Two of these, 600 a year, end the travel of a palletizing robot's lower arm when the control fails. Each is fixed to an iron abutment and struck square on by a lug cast on the arm. From the shoulder axis the abutment's face reaches from 176 to 254 mm, and the lug's from 168 to 248 mm; the abutment is 103 mm deep along the axis. At the front the part must take 4.1 kJ before other links collide, about 32 mm after first touch; at the rear it is 1.8 kJ within about 17 mm. The abutment may stand up to 90 mm behind the point of first touch. It works in dust at 5 to 40 °C and must be replaceable with a hand key.

Travel is what is short here. Soft polyurethane of 90 Shore A takes about 5 J/cm³, but only when pressed to half its length, which is 40 mm in this block. I use a hard grade, 75 Shore D.

The block is 72 × 96 mm, nearly the whole abutment, and 80 mm long. Less its two bores it has 6,400 mm² of face. At the front I estimate 22 mm of squeeze at 44 MPa, or about 280 kN; at the rear 14 mm. The grade's curve must be checked on delivery.

Two M8 screws hold it, 48 mm apart. They sit in Ø18 bores that run 72 mm deep from the struck face, with 8 mm of material under the heads. Tightened as on metal, to 20 kN, each head would crush that with 122 MPa, so they get only 3 N m, which is about 2 kN and 12 MPa, and medium threadlocker keeps them from turning. Pressed by 22 mm, the face is still some 40 mm above them.

Sawing from bar and counterboring needs no mould, and one block serves both ends.

The part in build123d (millimetres):

```python
"""Buffer. z = 0 is the face on the abutment, with the origin in its middle, and z = 80 is the struck face; x points away from the shoulder axis, which runs along y at x = -214, about level with the struck face."""

import math
from collections import namedtuple
from types import SimpleNamespace as Sizes
from build123d import *

Holes = namedtuple("Holes", "plane points d depth kind through sink", defaults=("drill", False, None))  # kind: drill, tap or ream; sink: (d, depth), depth 0 is a countersink
Seat = namedtuple("Seat", "plane d depth lead", defaults=(1,))  # a round machined recess with its lead-in chamfer
Slot = namedtuple("Slot", "plane start end width depth lead", defaults=(0,))
G_EIGHTH, G_THREE_EIGHTHS = 9.73, 16.66  # ISO 228 pipe threads
PITCH = {3: 0.5, 4: 0.7, 5: 0.8, 6: 1, 8: 1.25, 10: 1.5, 12: 1.75, 16: 2, 20: 2.5, 22: 1.5, 24: 3, G_EIGHTH: 0.907, G_THREE_EIGHTHS: 1.337}
CLEARANCE = {3: 3.4, 4: 4.5, 5: 5.5, 6: 6.6, 8: 9, 10: 11, 12: 13.5, 16: 17.5, 24: 25}
CENTRE = [(0, 0)]
UP = (Align.CENTER, Align.CENTER, Align.MIN)


def grid(xs, ys):
    return [(x, y) for x in xs for y in ys]


def top(z, at=(0, 0)):
    return Plane((*at, z), (1, 0, 0), (0, 0, 1))


def behind(points):
    """The same points on a face that looks the other way."""
    return [(x, -y) for x, y in points]


FLANGE_HEAD = {8: 17, 16: 31}  # flange diameter of the socket screws, by thread; the M8 bears on polyurethane here, which its full 20 kN would crush with 122 MPa
SHOULDER_BUFFER = Sizes(w=72, h=96, length=80, screws=grid([0], (-24, 24)))
BUFFER_GRIP = 8


def belt(circles, less=0):
    """The face inside an outline that wraps the circles, drawn in by less."""
    circles = [(Vector(x, y), r - less) for x, y, r in circles]
    runs = []
    for (a, ra), (b, rb) in zip(circles, circles[1:] + circles[:1]):
        way = (b - a).normalized().rotate(Axis.Z, math.degrees(math.asin((ra - rb) / (b - a).length)))
        out = Vector(way.Y, -way.X)
        runs.append((a + out * ra, b + out * rb, way))
    edges = []
    for (start, end, way), (following, _, _) in zip(runs, runs[1:] + runs[:1]):
        edges.append(Edge.make_line(start, end))
        if (following - end).length > 1e-6:
            edges.append(Edge.make_tangent_arc(end, way, following))
    return Face(Wire(edges))


def polygon(plane, points):
    return plane * Face(Wire.make_polygon(points))


def drill_size(holes):
    return {"drill": holes.d, "ream": holes.d - 0.3, "tap": round(holes.d - PITCH.get(holes.d, 0), 1)}[holes.kind]


def drill_depth(holes):
    return holes.depth + (2 * PITCH[holes.d] if holes.kind == "tap" and not holes.through else 0)


def slot_face(ends, width):
    return belt([(*end, width / 2) for end in ends])


def slot(cut, mode=Mode.ADD):
    extrude(cut.plane * slot_face([cut.start, cut.end], cut.width), cut.depth, dir=-cut.plane.z_dir, mode=mode)


def machine(*features):
    """Cuts holes, seats and slots into the piece being built."""
    for cut in features:
        if isinstance(cut, Slot):
            slot(cut, Mode.SUBTRACT)
            if cut.lead:
                extrude(cut.plane.reverse() * slot_face(behind([cut.start, cut.end]), cut.width + 2 * cut.lead), cut.lead, taper=45, mode=Mode.SUBTRACT)
            continue
        r, points = cut.d / 2, getattr(cut, "points", CENTRE)
        mouth, foot = [(r, 0)], [(r, -cut.depth)]
        if isinstance(cut, Seat):
            mouth = [(r + cut.lead, 0), (r, -cut.lead)] if cut.lead else mouth
        else:
            if cut.sink:
                wide, deep = cut.sink[0] / 2, cut.sink[1]
                mouth = [(wide, 0), (wide, -deep), (r, -deep)] if deep else [(wide, 0), (r, r - wide)]
            if drill_depth(cut) > cut.depth:
                foot += [(drill_size(cut) / 2, -cut.depth), (drill_size(cut) / 2, -drill_depth(cut))]
        tool = Solid.revolve(polygon(Plane.XZ, [(0, 0), *mouth, *foot, (0, foot[-1][1])]), 360, Axis.Z)
        with Locations(cut.plane), Locations(*points):
            add(tool, mode=Mode.SUBTRACT)


def buffer_holes(b):
    return Holes(top(b.length), b.screws, CLEARANCE[8], b.length, through=True, sink=(FLANGE_HEAD[8] + 1, b.length - BUFFER_GRIP))


b = SHOULDER_BUFFER

with BuildPart() as buffer:
    Box(b.w, b.h, b.length, align=UP)
    machine(buffer_holes(b))

result = buffer.part
```
